- Wanted: one bearing for every pivot in the legs, boom and cylinders of a demolition machine.
- Pin: 42CrMo4, quenched and tempered but not surface-hardened, 34.92 mm in diameter, greased through its middle.
- Housings: steel, bored to 42.00 mm. Cylinder eyes are 40 mm thick and take one bush. The shortest hub is 80 mm long and takes two, one from each end.
- The fork round a cylinder eye is 41 mm wide inside.
- Worst load on one bush: 88 kN, in the link that tilts the tool. Motion is slow and swings to and fro.
- Dust, shock and missed greasing must be expected. The owner replaces worn bushes.
- 5,400 a year.

Slow swinging under shock suits a greased bronze bush better than rolling bearings, which would dent. Phosphor bronze is softer than the quenched and tempered pin and wears before it does, and it is the cheaper piece to replace.

The length is 40 mm. It fills a cylinder eye flush, and two fit the shortest hub. After the chamfers 38.4 mm bear, so the worst pressure is 88,000 / (35 × 38.4) = 65 MPa.

The outside is turned to 42.06 mm for a press fit of 0.06 mm. Pressing closes the bore by about 0.05 mm, so I turn that to 35.05 mm. It ends at 35.00 and leaves 0.08 mm for grease without reaming. Chamfers of 0.8 mm on all four edges lead in both the bush and the pin, and make it fit either way round.

The model, in build123d:

```python
"""Bush, with its axis on Z and one end at z = 0."""

import cmath
import math
from build123d import *

def xy(p):
    return p.real, p.imag


PRESS = 0.06
LEAD_IN = 1
PIN_D = 35
BUSH_D = 42
BUSH_L = 40
BUSH_CLOSES = 0.05


def rounded(corners, closed=True):
    """Lines through corners (x, y), with an arc at each corner (x, y, radius)."""
    points, runs, edges = [complex(*c[:2]) for c in corners], [], []
    for k, (p, corner) in enumerate(zip(points, corners)):
        if len(corner) == 2:
            runs.append([p])
            continue
        a, b = ((q - p) / abs(q - p) for q in (points[k - 1], points[(k + 1) % len(points)]))
        r, half = corner[2], abs(cmath.phase(b / a)) / 2
        runs.append([p + a * r / math.tan(half), p + (a + b) / abs(a + b) * r * (1 / math.sin(half) - 1), p + b * r / math.tan(half)])
    for k, run in enumerate(runs):
        if closed or k:
            edges.append(Edge.make_line(xy(runs[k - 1][-1]), xy(run[0])))
        if len(run) > 1:
            edges.append(Edge.make_three_point_arc(*map(xy, run)))
    return Wire(edges)


def outline(corners):
    return Face(rounded(corners))


def turned(profile, plane=Plane.XY, mode=Mode.ADD):
    """Revolves a profile of (diameter, height) about a plane's normal."""
    revolve(plane * (Plane.XZ * outline([(d / 2, z) for d, z in profile])), Axis(plane.origin, plane.z_dir), mode=mode)


def sleeve(bore, d, length, c=LEAD_IN):
    """The profile of a ring with all four edges chamfered."""
    return [(bore, c), (bore + 2 * c, 0), (d - 2 * c, 0), (d, c), (d, length - c), (d - 2 * c, length), (bore + 2 * c, length), (bore, length - c)]


bore = PIN_D + BUSH_CLOSES
d = BUSH_D + PRESS
length = BUSH_L
c = 0.8

with BuildPart() as ring:
    turned(sleeve(bore, d, length, c))

result = ring.part
```
